- Three probes dip into cups together. This part ties them into one unit that only rests on a holder, so that a tip striking a rim is pushed up with no more than 1 N, by up to 52 mm.
- Datum: the electrode's axis and the holder's top face; x right, y back.
- Glass electrode: 12 mm, 38 g, axis at (0, 0). Its cap begins 22 mm above the holder. Its height must be adjustable by hand.
- Sample needle at (5, 17) and temperature probe (9 g) at (-7, 17): both 3 mm, each with an M6 x 1 ferrule nut. The thread is 8 mm long, and the ferrule's end lies 13 mm below the nut's hexagon. It needs a flat seat.
- Holder's top: x -16 to 14, y -10 to 24. A vertical bar stands at x -16.
- Splashes of sample and buffer. 30 a year.

Weight decides the material. In acetal a block of 25 x 35 x 16 mm weighs about 20 g, and 16 g with its holes. With the probes that makes some 70 g, or 0.7 N, under the 1 N allowed. Acetal also takes clean threads and does not mind the splashes.

At 16 mm high it stays 6 mm below the electrode's cap, and its side keeps 3 mm from the bar, so it can rise freely.

The electrode slides in a 12.2 mm bore. An M3 hole from the front, through 5.9 mm of wall, takes a nylon thumbscrew that sets its height; a metal one could crack the glass.

The other two probes have ports with M6 threads 8 mm deep. A 5 mm hole goes on to a flat floor at 11 mm, and 3.2 mm passes the tube. The ferrule seats there while the nut's hexagon is still 2 mm clear, so tightening always squeezes the ferrule. It is milled from a block, with 2 mm radii on the upright edges.

CAD program (build123d, mm):

```python
"""Collar. It grips all three probes and only rests on the holder: a tip that strikes something lifts it with under 1 N, by 52 if need be.

The origin is the block's front left bottom corner: the electrode's axis is at x 13, y 12, and the holder's top at z 0.
The places below count from a corner of the whole machine; COLLAR_SEAT brings them to the block."""

import math
from build123d import *

X, Y, Z = Vector(1, 0, 0), Vector(0, 1, 0), Vector(0, 0, 1)
LOW = (Align.MIN, Align.MIN, Align.MIN)
DOWN = (Align.CENTER, Align.CENTER, Align.MAX)
CUT = Mode.SUBTRACT


def seat(point, z_dir=Z, x_dir=None):
    """Where a piece's origin lies, and which ways its z and x point."""
    return Location(Plane(origin=point, z_dir=z_dir, x_dir=x_dir))


def size(span):
    return span[1] - span[0]


def middle(span):
    return (span[0] + span[1]) / 2


PITCH = {2.9: 1.3, 3: 0.5, 4: 0.7, 5: 0.8, 6: 1.0}
LEAD_IN = 0.3
ROW_PITCH = 57
PROBE_X, PROBE_Y = 185, 380
WELL_Y = [PROBE_Y - k * ROW_PITCH for k in range(4)]  # the WELL values place like thumbscrews elsewhere in the machine; they do not shape the collar
WELL_D = 50
WELL_SCREW_AT = (14, 79)
HOLDER_Z = (204, 222)
ELECTRODE_AT = (188, 372)
NEEDLE_AT = (193, 389)
THERMOMETER_AT = (181, 389)
ELECTRODE_D = 12
ELECTRODE_BORE = 12.2
NEEDLE_D = 3
COLLAR_X, COLLAR_Y, COLLAR_Z, THUMBSCREW = (175, 200), (360, 395), (HOLDER_Z[1], 238), (3, 10)
FERRULE_THREAD = (6, 8)
FERRULE_SEAT = 11
WELL_SCREW_X = PROBE_X - math.sqrt((WELL_D / 2) ** 2 - (WELL_SCREW_AT[0] - THUMBSCREW[0] / 2) ** 2)
WELL_SCREW_SEATS = [seat((WELL_SCREW_X, y - WELL_SCREW_AT[0], WELL_SCREW_AT[1]), -X) for y in WELL_Y[1::2]]
COLLAR_SEAT = Pos(COLLAR_X[0], COLLAR_Y[0], COLLAR_Z[0])
THUMBSCREW_SEATS = [seat((ELECTRODE_AT[0], ELECTRODE_AT[1] - ELECTRODE_D / 2, middle(COLLAR_Z)), -Y), *WELL_SCREW_SEATS]


def local(at, places):
    return Locations(*[at.inverse() * p for p in places])


def bore(at, places, d, depth):
    """Holes with a lead-in, from places on the surface."""
    with local(at, places):
        Cylinder(d / 2, depth, align=DOWN, mode=CUT)
        Cone(d / 2, d / 2 + LEAD_IN, LEAD_IN, align=DOWN, mode=CUT)


at, height, (d, tapped) = COLLAR_SEAT, size(COLLAR_Z), FERRULE_THREAD
with BuildPart() as collar:
    Box(size(COLLAR_X), size(COLLAR_Y), height, align=LOW)
    fillet(collar.edges().filter_by(Axis.Z), 2)
    bore(at, [Pos(*ELECTRODE_AT, COLLAR_Z[1])], ELECTRODE_BORE, height)
    with local(at, [Pos(*p, COLLAR_Z[1]) for p in (NEEDLE_AT, THERMOMETER_AT)]):
        for across, depth in ((d, tapped), (d - PITCH[d], FERRULE_SEAT), (NEEDLE_D + 0.2, height)):
            Cylinder(across / 2, depth, align=DOWN, mode=CUT)
    with local(at, THUMBSCREW_SEATS[:1]):
        Cylinder(THUMBSCREW[0] / 2, 2 * THUMBSCREW[1], mode=CUT)

result = collar.part
```
